Seven posts hold the propeller guard of a small quadcopter 15 mm below its main plate. At 2,000 craft a year that makes 14,000.

Each post takes an M3 screw at both ends. The upper one comes through the plate and reaches 4.5 mm into the post. The lower one reaches 4 to 5 mm, depending on the place. The lower end stands on a brass sleeve, 4 mm outside and 3.2 mm inside. At four places the guard's rim leaves the post a round recess of 5.8 mm. At the tail a soft collar with a 5.6 mm hole goes round the post.

Screw preload is 500 N. In a nose-on bump, two posts share 150 N sideways. Mass counts, and the posts are in plain view.

Aluminium 6061-T6 is turned from bar and anodised grey: light, and hard enough on the surface to show.

The ends are 5.4 mm across, which fits the 5.8 mm recess and the 5.6 mm collar. A band of 1.2 mm keeps that size at each end, and between the bands the post narrows in one arc to 4.7 mm. A 2.5 mm bore runs right through, tapped 6 mm deep from both ends, so the longest screw can't bottom.

In the bump each post takes 75 N. With both ends held, that bends it by 75 x 7.5 = 560 N·mm, or 40 MPa over the 14 mm³ of the threaded end. The preload presses the sleeve's 4.5 mm² against the end with 110 MPa. Both are well below yield. Chamfers of 0.2 mm break the end edges.

CAD program (OpenSCAD, mm):

```openscad
// Standoff.

$fn = 96;

M3 = 3;
M3_PITCH = 0.5;
STANDOFF_L = 15;
STANDOFF_D = 5.4;
STANDOFF_WAIST = 4.7;
STANDOFF_BAND = 1.2;
STANDOFF_THREAD = 6;
STANDOFF_CHAMFER = 0.2;

end = STANDOFF_D / 2;
waist = STANDOFF_WAIST / 2;
bore = (M3 - M3_PITCH) / 2;
c = STANDOFF_CHAMFER;
eps = 0.01;

// The waist's arc, from the upper band down to the lower one
rise = STANDOFF_L / 2 - STANDOFF_BAND;
sag = end - waist;
arc_r = (rise * rise + sag * sag) / (2 * sag);
arc_a = asin(rise / arc_r);
steps = 32;
waist_arc = [
    for (i = [0 : steps])
        let (a = arc_a * (1 - 2 * i / steps))
        [waist + arc_r * (1 - cos(a)), STANDOFF_L / 2 + arc_r * sin(a)]
];

module body() {
    rotate_extrude()
        polygon(concat(
            [
                [end, c],
                [end - c, 0],
                [bore, 0],
                [bore, STANDOFF_L],
                [end - c, STANDOFF_L],
                [end, STANDOFF_L - c]
            ],
            waist_arc
        ));
}

module standoff() {
    difference() {
        body();
        // Threads at both ends
        translate([0, 0, -eps])
            cylinder(r = M3 / 2, h = STANDOFF_THREAD + eps);
        translate([0, 0, STANDOFF_L - STANDOFF_THREAD])
            cylinder(r = M3 / 2, h = STANDOFF_THREAD + eps);
    }
}

standoff();
```
